- Covers the soldered heater leads of a 3D printer's moving bed and keeps the bundle's pull off the solder.
- It sits on a tab of the bed's circuit board: 36 wide, 3.2 thick. Datum: midway between two 3.4 holes, 26 apart across the tab, on the board's top; y points to the tab's end, 10 away.
- Solder pads at x = ±4.5, y = -4. A notch 3 wide, from y = -2 to the end, brings up two thin sensor leads.
- The leads leave along +y in a spiral wrap 6 across, lying on the board.
- The bed runs at up to 200 mm/s, at up to 120 °C.
- The print head's leads pass 10 above the board.
- Yearly need: 30,000.

Two jobs, so two zones. Over the pads there is a pocket 18 × 14 and 6 high under a 2 mm roof. Behind it a channel 6.4 wide lets the wrap out, and a tongue 9 wide reaches 9 beyond the body. A cable tie round tongue and wrap takes the pull before it reaches the solder.

The tongue's underside has a shallow saddle, 1.5 deep, so the wrap can't roll sideways under the tie.

Thread-forming M3 screws come up through the board into 2.6 pilot holes. An M3 × 10 gets 6.8 of thread in the 8 mm height, and there are no nuts to drop on a hot bed.

ABS softens near 105 °C, 15 below the bed's 120, and PLA would give way at about 60. In either the tongue can sag under its tie, so the cover must be printed in unblended polycarbonate, which softens near 145 °C. The tongue is flush with the roof, so the piece prints upside down on one flat face, pocket upward, without support.

The model, in FreeCAD:

```python
"""Bed cable cover. Covers the soldered leads; a tie draws their wrap into the shallow saddle under its tongue."""

import FreeCAD as App
import Part
from FreeCAD import Vector

M3_FORM = 2.6
BED_WRAP_D = 6
TAB_W = 36
TAB_SCREW_P = 26
TAB_COVER_L = 20
TAB_COVER_H = 8
TONGUE_W = 9
TONGUE_L = 9
TONGUE_LIPS = 4.5
Y, Z = Vector(0, 1, 0), Vector(0, 0, 1)


def block(xs, ys, zs):
    return Part.makeBox(*(abs(b - a) for a, b in (xs, ys, zs)), Vector(min(xs), min(ys), min(zs)))


way = BED_WRAP_D + 0.4
cover = block((-TAB_W / 2, TAB_W / 2), (-TAB_COVER_L / 2, TAB_COVER_L / 2), (0, TAB_COVER_H))
uprights = [e for e in cover.Edges if abs(e.CenterOfMass.z - TAB_COVER_H / 2) < 0.01]
cover = cover.makeChamfer(3, uprights)
cover = cover.cut(block((-9, 9), (-TAB_COVER_L / 2 + 2, TAB_COVER_L / 2 - 4), (0, TAB_COVER_H - 2)))
cover = cover.fuse(
    block((-TONGUE_W / 2, TONGUE_W / 2), (TAB_COVER_L / 2, TAB_COVER_L / 2 + TONGUE_L), (TONGUE_LIPS, TAB_COVER_H))
).removeSplitter()
cover = cover.cut(block((-way / 2, way / 2), (0, TAB_COVER_L), (0, BED_WRAP_D - way / 2)))
cover = cover.cut(Part.makeCylinder(way / 2, TAB_COVER_L, Vector(0, 0, BED_WRAP_D - way / 2), Y))
for k in (-1, 1):
    cover = cover.cut(Part.makeCylinder(M3_FORM / 2, TAB_COVER_H, Vector(k * TAB_SCREW_P / 2, 0, 0), Z))

result = cover.removeSplitter()
Part.show(result)
```
